People near a cleaning robot should see at a glance which end is its front. A dark, glossy panel on the sloping face of the front cover is to show it.

- Seat: a flat face of formed ABS, about 165 mm high along its slope, 230 mm wide at its lower edge and 360 mm at the top. All its edges are rounded, and the panel must stay on the flat.
- No opening lies behind it, and nothing shines through.
- No screws may pierce the cover here, as electronics lie behind it.
- Wiped daily with detergent; now and then it is brushed by a sleeve or a trolley, so no sharp corners.
- 300 a year.

The seat is flat, so the panel can be cut from sheet. Tinted acrylic is dark and glossy right through, and the laser cuts it to shape without a mould. It is 6 mm thick and is glued on, so the cover stays whole.

Its outline widens upward, as the seat does: 210 mm wide at the foot and 280 mm at the top, over a height of 134 mm. That keeps it on the flat all round, clear of the rounded edges, where a stiff sheet would stand off and its glue line would open.

All four corners are rounded by 25 mm, so that sleeves and trolleys don't catch on them.

The part in OpenSCAD (millimetres):

```openscad
// Visor.

$fn = 96;

foot = [105, -72];
top = [140, 62];
radius = 25;
thick = 6;

// The right half of an outline, from the foot up, completed by its left half.
function mirrored(corners) = [
    each corners,
    for (k = [len(corners) - 1 : -1 : 0])
        if (corners[k][0] != 0) [-corners[k][0], corners[k][1]]
];

// A face with rounded corners.
module contour(corners, radius) {
    offset(r = radius)
        offset(delta = -radius)
            polygon(corners);
}

module visor() {
    linear_extrude(height = thick)
        contour(mirrored([foot, top]), radius);
}

visor();
```
